- One of two half covers that close round a robot's shoulder hub and turn with it by 150 degrees each way.
- Datum: the hub's axis, at the inner face of the yoke's 6 mm base plate; distances run outward.
- The base plate has an M2.5 thread in its edge, 21 mm from the axis and 3 mm out, one for each half.
- Two yoke arms, 3 mm thick and 34 mm wide, with inner faces 44 mm apart, run on outward from the base.
- The torso's round opening is 82 mm across, with its face 8.5 mm out.
- The arm's lead leaves on one side, in the plane where the halves meet, from 13.5 mm outward.
- Must go on after the yoke and lead are in place, and before the torso's front and rear shells, which meet round the hub to form the opening. 80 a year.

The yoke and its lead are already fitted, so a closed cap couldn't go on. A half shell can be laid on from the side and held by one radial screw.

It is printed in PA12 with a 1.6 mm wall. Its outside is 79 mm across, 1.5 mm clear of the torso's opening all round, and narrows toward the outer end. It begins 0.7 mm inside the datum and ends 21.5 mm out, so the opening's edge always has cover behind it.

Inside, a block 9 mm wide reaches down to the base plate's edge and gives the screw a 3 mm seat.

The outer end has a slot for each yoke arm, with 0.3 mm on every side. On one side the parting edge is cut back 4 mm for the lead, which leaves an 8 mm gap once the other half is on.

The model, in build123d:

```python
"""Right-hand hub cover. The hub's axis is z, measured from the robot's middle; the inner face of the yoke's base plate lies at z = 78.5."""

import math
from collections import namedtuple
from build123d import *

WALL = 1.6                  # printed covers
SEAM = 0.15                 # each cover stands back so far from a seam
HUB_FLAT_X = 87
HUB = (77.8, 100, 39.5, 36)                     # hub cover: from and to z, radius at each
Plug = namedtuple("Plug", "name socket x rating")
NANO_FIT = Plug("Nano-Fit 1x4", (11.4, 4.4, 6.2), 6.9, {})
Module = namedtuple("Module", "name side length gap output circle pilot m corner flank grams rated peak rpm ratio amps plug")
MEDIUM = Module("Medium", 44, 40, 2, 24, 18, 10, 2.5, 17, (12, 7), 90, 1.4, 4, 50, 270, 1.8, NANO_FIT)
LEAD_IN = 0.3
PLATE, BRIDGE = 3, 6                                        # plates, and those that are tapped in their edges
SLOT_RUN = 0.5
HOUSING_T = 9
HORN_TOP = HOUSING_T + 1.5
ARM_FORK = MEDIUM.length / 2 + MEDIUM.gap
PITCH_FACE = 68                                             # front face of the shoulder pitch modules
X, Y, Z = Vector(1, 0, 0), Vector(0, 1, 0), Vector(0, 0, 1)
CUT, KEEP = Mode.SUBTRACT, Mode.INTERSECT
BOTH = (1, -1)
FAR = 400


def block(x0, x1, y0, y1, z0, z1):
    (x0, x1), (y0, y1), (z0, z1) = sorted((x0, x1)), sorted((y0, y1)), sorted((z0, z1))
    return Solid.make_box(x1 - x0, y1 - y0, z1 - z0, Plane(origin=(x0, y0, z0)))


def outline(*corners):
    """A face through corners (u, v) or (u, v, radius)."""
    points, edges, ends = [Vector(*c[:2]) for c in corners], [], []
    for k, (p, c) in enumerate(zip(points, corners)):
        if len(c) < 3 or not c[2]:
            ends.append((p, None, p))
            continue
        a, b = (points[k - 1] - p).normalized(), (points[(k + 1) % len(points)] - p).normalized()
        half = math.acos(a.dot(b)) / 2
        run = c[2] / math.tan(half)
        ends.append((p + a * run, p + (a + b).normalized() * (c[2] / math.sin(half) - c[2]), p + b * run))
    for (start, middle, end), following in zip(ends, ends[1:] + ends[:1]):
        if middle is not None:
            edges.append(Edge.make_three_point_arc(start, middle, end))
        if (following[0] - end).length > 1e-6:
            edges.append(Edge.make_line(end, following[0]))
    face = Face(Wire(edges))
    return face if face.normal_at().Z > 0 else -face


def oblong(u0, u1, v0, v1, r=0):
    return outline((u0, v0, r), (u1, v0, r), (u1, v1, r), (u0, v1, r))


def prism(face, axis, a, b):
    """The face drawn out from a to b along an axis; its (u, v) are (y, z), (x, z) or (x, y)."""
    plane, way = {"x": (Plane.YZ.offset(a), X), "y": (Plane.XZ.offset(-a), Y), "z": (Plane.XY.offset(a), Z)}[axis]
    return Solid.extrude(plane * face, way * (b - a))


def turned(*corners):
    """A body of revolution about z through corners (radius, z)."""
    return Solid.revolve(Plane.XZ * outline(*corners), 360, Axis.Z)


Hole = namedtuple("Hole", "at along d depth kind blind sink recess head screw use way", defaults=(False, 0, 0, 0, None, None, None))
PITCH = {2.5: 0.45, 3: 0.5, 4: 0.7, 5: 0.8}
CLEARANCE = {2.2: 2.5, 2.5: 2.9, 3: 3.4, 4: 4.5, 5: 5.5}
HEAD_ROOM = {2.2: 5, 2.5: 5.2, 3: 6.2, 4: 8, 5: 10}
SINK = 2.24                 # ISO 10642 head, in diameters


def screw_size(name):
    return [float(v) for v in name.split()[-1].lstrip("M").split("x")]


def seats(screw, use, points, along, depth, recess=0):
    """Clearance holes for a screw, from the face on which its head bears."""
    m = screw_size(screw)[0]
    return [Hole(Vector(p), along, CLEARANCE[m], depth, "plain", False, SINK * m * screw.startswith("Countersunk"), recess, HEAD_ROOM[m], screw, use) for p in points]


def drill_depth(h):
    """How deep a hole has the drill's full diameter."""
    return h.depth + (3 * PITCH[h.d] if h.kind == "tap" and h.blind else 0)


def slot_cutter(h):
    with BuildPart() as p:
        with BuildSketch():
            SlotCenterToCenter(SLOT_RUN, h.sink)
        extrude(amount=LEAD_IN, taper=45)
        with BuildSketch():
            SlotCenterToCenter(SLOT_RUN, h.d)
        extrude(amount=h.depth)
    return Plane(origin=h.at, x_dir=h.way, z_dir=h.along) * p.part


def cutter(h):
    if h.kind == "slot":
        return slot_cutter(h)
    r, core = h.d / 2, (h.d - PITCH[h.d] if h.kind == "tap" else h.d) / 2
    mouth = [(h.sink / 2, 0), (r, h.sink / 2 - r)] if h.sink else [(r, 0)]
    well = [(h.head / 2, -h.recess), (h.head / 2, 0)] if h.recess else []
    end = [(core, h.depth), (core, drill_depth(h)), (0, drill_depth(h) + 0.6 * core)] if h.blind else [(0, h.depth)]
    return Plane(origin=h.at, z_dir=h.along) * turned((0, -h.recess), *well, *mouth, (r, h.depth), *end)


def drilled(builder, holes):
    """The built piece with its holes. It keeps their list, and its shape before them, for the screws and the machines."""
    part = builder.part.cut(*map(cutter, holes)) if holes else builder.part
    part = Part(Compound(part.solids()).wrapped)
    part.holes, part.blank = holes, builder.part
    return part


YOKE_H = 17
LEAD_X = 92


def hub_form(wall=0.0):
    """About the pitch axis z, which is measured from the robot's middle."""
    x0, x1, r0, r1 = HUB
    return turned((0, x0 - wall), (r0 - wall, x0 - wall), (r0 - wall, HUB_FLAT_X + 1, 10), (r1 - wall, x1 - wall, 4 - wall), (0, x1 - wall))


hand = 1

x0, x1 = HUB[:2]
screw, seat = PITCH_FACE + HORN_TOP + BRIDGE / 2, YOKE_H + 4
with BuildPart() as p:
    add(hub_form())
    add(hub_form(WALL).cut(block(-4.5, 4.5, seat, FAR, x0 - 5, screw + 4.5)), mode=CUT)
    add(block(-FAR, FAR, SEAM, FAR, 0, FAR), mode=KEEP)
    add([block(s * (ARM_FORK - 0.3), s * (ARM_FORK + PLATE + 0.3), 0, YOKE_H + 0.3, x1 - 5, FAR) for s in BOTH], mode=CUT)
    add(block(-ARM_FORK, ARM_FORK, 0, 6, x1 - 5, FAR), mode=CUT)
    add(prism(oblong(-4, 4, LEAD_X, FAR, 3), "x", 0, hand * FAR), mode=CUT)

result = drilled(p, seats("Button screw M2.5x8", "base", [(0, seat + 3, screw)], -Y, 3, recess=20))
```
